If the robot's main swing overruns, a dog pushes a sliding steel pin into a crushable cup. Your part guides the pin and holds a cup at each end.

Zero is the pin's mid position on a milled iron seat; x is its travel, y points to the rear.

- Pin: foot 72 long, 12 high, from y −15 to 23; upright 22 x 24 mm, 66 high. It travels 48 mm either way, and 39 more as a cup crushes.
- Cups: 22 mm across, 64 long, axis at y 0 and 30 above the seat, with a stem 8 mm in diameter and 14 long. The pin must meet them at 48 mm.
- Room: y −19.5 to 45. The dog sweeps past 44 mm above the seat and reaches back to y 10.

A crushing cup pushes with about 58 kN. The pin must slide freely for years in dust, and must not lift out. 300 a year.

The part is a bridge over the pin, milled from one block of C45, 286 x 63 x 41 mm. That leaves 3 mm under the dog.

From below, a recess 12.3 mm deep takes the foot with 0.3 mm at its sides and top. A slot 26 mm wide lets the upright through. The lips beside the slot, 5.7 mm thick, keep the foot down. Recess and slot are long enough for the 39 mm of crushing as well.

From above, a bay leaves posts at x 123 to 143, since 48 + 11 + 64 = 123. Each has a reamed hole for a cup's stem. A post is 20 mm thick and held on two sides, by the rails below and the wall behind, so neither takes the push alone. Its strength at 58 kN is still to be tested, together with a cup.

Behind the bay a full-height wall ties the posts together and takes the fixings: four M10 screws and two 12 mm dowels. The screws' heads stand 10 mm above the block, higher than the dog's underside, but they begin at y 25, 15 mm behind its reach. If the dowels carried all 58 kN they would shear at 256 MPa, so they must be hardened ones.

The model, in CadQuery:

```python
"""Stop guide."""

import math
import cadquery as cq

CLEAR = {3: 3.4, 4: 4.5, 5: 5.5, 6: 6.6, 8: 9, 10: 11, 12: 13.5, 16: 17.5}  # ISO 273
PRESS, SLIP = -0.02, 0.03  # on a dowel's two holes


def polar(radius, angle, centre=(0, 0)):
    return (centre[0] + radius * math.cos(math.radians(angle)), centre[1] + radius * math.sin(math.radians(angle)))


def grid(us, vs, centre=(0, 0)):
    return [(centre[0] + u, centre[1] + v) for u in us for v in vs]


def both(*sizes):
    return sorted(sign * size for size in sizes for sign in (-1, 1))


def oblong(u0, u1, v0, v1, r, height):
    """A block on the XY plane with its upright edges rounded."""
    return (
        cq.Workplane("XY")
        .box(u1 - u0, v1 - v0, height, centered=False)
        .edges("|Z")
        .fillet(r)
        .translate((u0, v0, 0))
    )


STOP_SCREWS = grid(both(27, 81), [33])
STOP_DOWELS = grid(both(112), [33])
DOG_AT = (0, -231)
DOG_R = 13
J1_STOP = 186
CRUSH = 39
STOP_HALF = 11
STOP_SIDE = 12
STOP_PLAY = 0.3
STOP_FOOT_HALF, STOP_FOOT_SIDES, STOP_FOOT_H = 36, (-15, 23), 12  # the foot is longer than the pin is high, so it can't cock
STOP_TRAVEL = round(polar(-DOG_AT[1], 270 - J1_STOP)[0] + DOG_R + STOP_HALF)
BUFFER_L = 64
BUFFER_STEM = 8
BUFFER_AT = (0, 30)
STOP_POST, STOP_POST_T, STOP_GUIDE_H, STOP_RAIL_H = STOP_TRAVEL + STOP_HALF + BUFFER_L, 20, 41, 18

recess = oblong(
    *both(STOP_TRAVEL + CRUSH + STOP_FOOT_HALF + 4),
    STOP_FOOT_SIDES[0] - STOP_PLAY, STOP_FOOT_SIDES[1] + STOP_PLAY,
    10, STOP_FOOT_H + STOP_PLAY,
)
slot = oblong(*both(STOP_TRAVEL + CRUSH + STOP_HALF + 8), *both(STOP_SIDE + 1), 10, STOP_RAIL_H)
bay = oblong(*both(STOP_POST), -30, 16, 5, STOP_GUIDE_H).translate((0, 0, STOP_RAIL_H))

screw_holes = cq.Workplane("XY").pushPoints(STOP_SCREWS).circle(CLEAR[10] / 2).extrude(STOP_GUIDE_H)

# a reamed hole has a run-out below it
dowel_d, dowel_depth = 12 + SLIP, 20
dowel_holes = cq.Workplane("XY").pushPoints(STOP_DOWELS).circle(dowel_d / 2).extrude(dowel_depth + 1)
dowel_runouts = cq.Workplane("XY").pushPoints(STOP_DOWELS).circle(dowel_d / 2 - 0.1).extrude(dowel_depth + 2)

# one bore through both posts, across the open bay
stem_holes = (
    cq.Workplane("YZ")
    .pushPoints([BUFFER_AT])
    .circle((BUFFER_STEM + PRESS) / 2)
    .extrude(STOP_POST + STOP_POST_T, both=True)
)

guide = (
    oblong(*both(STOP_POST + STOP_POST_T), -19, 44, 4, STOP_GUIDE_H)
    .cut(recess)
    .cut(slot)
    .cut(bay)
    .cut(screw_holes)
    .cut(dowel_holes)
    .cut(dowel_runouts)
    .cut(stem_holes)
)

result = guide
```
